When a syringe pump infuses, its lead screw pushes a ball bearing out of its seat with 275 N, or 740 N if the pump jams, and this part has to hold the bearing's outer ring (14 mm outside; the inner ring is 8.5 mm). Measured from the screw's axis, the housing offers M3 threads at ±10.5 mm, level with the axis, in the floor of a round-ended pocket of 31.6 × 18.6 mm, from which the ring stands 0.2 mm proud; M4 threads at ±16 across and ±9 up and down must stay free for a motor plate, which slides past 3.5 mm in front of the ring's face, and an 8 mm collar turns in the middle. It works indoors at 5 to 40 °C, behind a cover, in 400 pumps a year.

Only 3.5 mm lies between the bearing and the sliding motor plate, so I use 3 mm stainless 304, laser-cut flat. The two M3 screws are countersunk, because an ordinary raised head would catch the plate.

The outline is 31 × 18 mm with fully round ends. A rectangle of that size would have its corners at 15.5 and 9 mm, on top of the M4 threads. The 11 mm hole clears the turning inner ring by 1.25 mm and leaves a band 1.5 mm wide bearing on the outer ring.

The weakest section is across the hole, 7 × 3 mm in all. Each screw carries half the thrust, and each half ring presses about 4 mm from the middle. In normal use that gives 137 N × 6.5 mm / 10.5 mm³ = 85 MPa. The screws' own pull bends the plate too, as the ring holds it 0.2 mm off the pocket's floor. At the usual 1 N m they would pull with about 1700 N each, and the plate would yield. So tighten them to only 0.15 N m, with thread lock: about 250 N each, which keeps the ring seated in normal use and gives 155 MPa. A full jam gives about 230 MPa, roughly where 304 begins to yield, so that case is to be tested.

The model, in OpenSCAD:

```openscad
// Retainer. Clamps the fixed bearing's outer ring, and takes the thrust of infusion.
// The screw's axis is at x = 0, y = 13; z = 0 is the face toward the motor plate.

$fn = 96;
eps = 0.01;

CLEAR = 3.4;  // M3
SINK_D = 6.8;

SCREW_Z = 13;
BEARING_RELIEF = 11;
PLATE_T = 3;
RETAINER_L = 31;
RETAINER_W = 18;
RETAINER_HOLES = [for (x = [-10.5, 10.5]) [x, SCREW_Z]];

module slot(length, width) {
    hull()
        for (side = [-1, 1])
            translate([side * (length - width) / 2, 0])
                circle(d = width);
}

// Through hole up from z = 0, with a 90 degree countersink at the bottom.
module countersunk_hole(d, sink_d, depth) {
    rotate_extrude()
        polygon([
            [0, -eps],
            [sink_d / 2 + eps, -eps],
            [d / 2, (sink_d - d) / 2],
            [d / 2, depth + eps],
            [0, depth + eps]
        ]);
}

module retainer() {
    difference() {
        linear_extrude(PLATE_T)
            translate([0, SCREW_Z])
                difference() {
                    slot(RETAINER_L, RETAINER_W);
                    circle(d = BEARING_RELIEF);
                }
        for (p = RETAINER_HOLES)
            translate(p)
                countersunk_hole(CLEAR, SINK_D, PLATE_T);
    }
}

retainer();
```
